Please design the straight middle of a robot's upper arm, between the shoulder's end piece and the elbow's. We make 100 arms a year.

Each end piece has a collar 66.7 mm across and, beyond it, a round spigot 60.1 mm across and 36 mm long. The two collar faces are 262 mm apart. Each spigot has four M5 threads pointing outward, 18 mm from its collar, at 45°, 135°, 225° and 315° from the arm's upper side. The spigots are also glued into this part. A 4 mm cable runs from one end piece to the other, 17.5 mm off the middle.

With the payload at full reach the part sees a bending moment of 110 N m. If the arm is driven against something solid, that can reach 370 N m. It works outdoors, in rain and mud, and gets knocked.

Stock tube does this job without tooling: 6061-T6, 66.675 mm outside with a 3.175 mm wall, an inch size. Its raw bore of 60.3 mm gives the spigots 0.2 mm of play, so nothing needs boring, and its outside lies flush with the collars. The glue must fill that play all round: it keeps the arm from rocking on its screws, and water out of the joints. A closed round section also resists twisting and protects the cable.

It is sawn to 262 mm and drilled in a jig: four 5.5 mm holes at each end, 18 mm in, for M5 screws into the spigots. Placed at 45°, the holes keep out of the top and bottom lines, where bending is greatest.

Through the holes the section modulus is about 8,500 mm³. The working moment gives 110,000 / 8,500 = 13 MPa, and the worst case 44 MPa, far below the alloy's yield of roughly 240 MPa.

CAD program (CadQuery, mm):

```python
"""Arm tube."""

import cadquery as cq

CLEARANCE = {2.5: 2.9, 3: 3.4, 4: 4.5, 5: 5.5, 6: 6.6, 8: 9}
ARM_L = 488
ARM_TUBE_D, ARM_TUBE_WALL = 66.675, 3.175
TONGUE_L = 40
TONGUE_COLLAR = 5
ARM_SPIGOT = 36
ROOT_TONGUE = 76
ELBOW_TONGUE = 60
ARM_TUBE_FROM = ROOT_TONGUE + TONGUE_L + TONGUE_COLLAR
ARM_TUBE_L = ARM_L - ELBOW_TONGUE - TONGUE_L - TONGUE_COLLAR - ARM_TUBE_FROM
ARM_TUBE_SCREWS = [45, 135, 225, 315]


tube = (
    cq.Workplane("XY")
    .circle(ARM_TUBE_D / 2)
    .circle(ARM_TUBE_D / 2 - ARM_TUBE_WALL)
    .extrude(ARM_TUBE_L)
)

screw_holes = (
    cq.Workplane("YZ")
    .pushPoints([(0, z) for z in (ARM_SPIGOT / 2, ARM_TUBE_L - ARM_SPIGOT / 2)])
    .circle(CLEARANCE[5] / 2)
    .extrude(ARM_TUBE_D)
)
for angle in ARM_TUBE_SCREWS:
    tube = tube.cut(screw_holes.rotate((0, 0, 0), (0, 0, 1), angle))

result = tube
```
